A vacuum pump's inlet needs a guard that keeps dropped screws and fingers off a rotor turning at 51,600 rpm, yet lets gas through freely.

Heights are measured from the ledge on which the guard rests.

- Ledge: 99 mm inside diameter, in a recess of 102 mm.
- A snap ring of 1.5 mm wire holds the guard down. Guard and ring together must stay below 2.5 mm, where the chamber flange's centring ring begins.
- Rotor top: 7.75 mm below the ledge.
- Nothing thicker than 4 mm may pass.
- A thumb pressing with 40 N in the middle must not push the guard onto the rotor.
- It sits in high vacuum, may be warmed to 80 °C, and users take it out to rinse it.
- Yearly need: 1,500.

Gas wants open area and the thumb wants metal, so the choice is a thin, strong sheet with narrow webs. I use 0.8 mm spring-hard 301 stainless, which springs back and can be rinsed.

The holes are hexagons, 3.2 mm across flats, with 0.6 mm webs. That leaves (3.2 / 3.8)² = 71% of the meshed field open, and the widest passage, corner to corner, is 3.7 mm. Hexagons keep every web the same width.

Laser cutting makes the whole pattern from flat sheet without a die for several hundred small holes.

The disc is 101.6 mm across, 0.2 mm clear of the recess all round. Only whole hexagons inside the 99 mm opening are cut, so a solid border lies on the ledge. With the 1.5 mm ring on top it ends at 2.3 mm. I estimate 5.3 mm of sag under 45 N, against 7.75 mm to the rotor. That needs a test.

The model, in build123d:

```python
"""Inlet screen."""

from math import sqrt
from build123d import *

RECESS_R = 51
INLET_R = 49.5
SCREEN_R = RECESS_R - 0.2
SCREEN_T = 0.8
MESH = 3.2
MESH_WEB = 0.6


def mesh_holes():
    pitch = MESH + MESH_WEB
    grid = [(pitch * (i + j % 2 / 2), pitch * j * sqrt(3) / 2) for j in range(-15, 16) for i in range(-15, 16)]
    return [(x, y) for x, y in grid if sqrt(x * x + y * y) < INLET_R - MESH / 2]


cell = RegularPolygon(MESH / 2, 6, major_radius=False, rotation=30).wire()
with BuildPart() as p:
    extrude(Face(Wire.make_circle(SCREEN_R), [Pos(x, y) * cell for x, y in mesh_holes()]), SCREEN_T, clean=False)

result = p.part
```
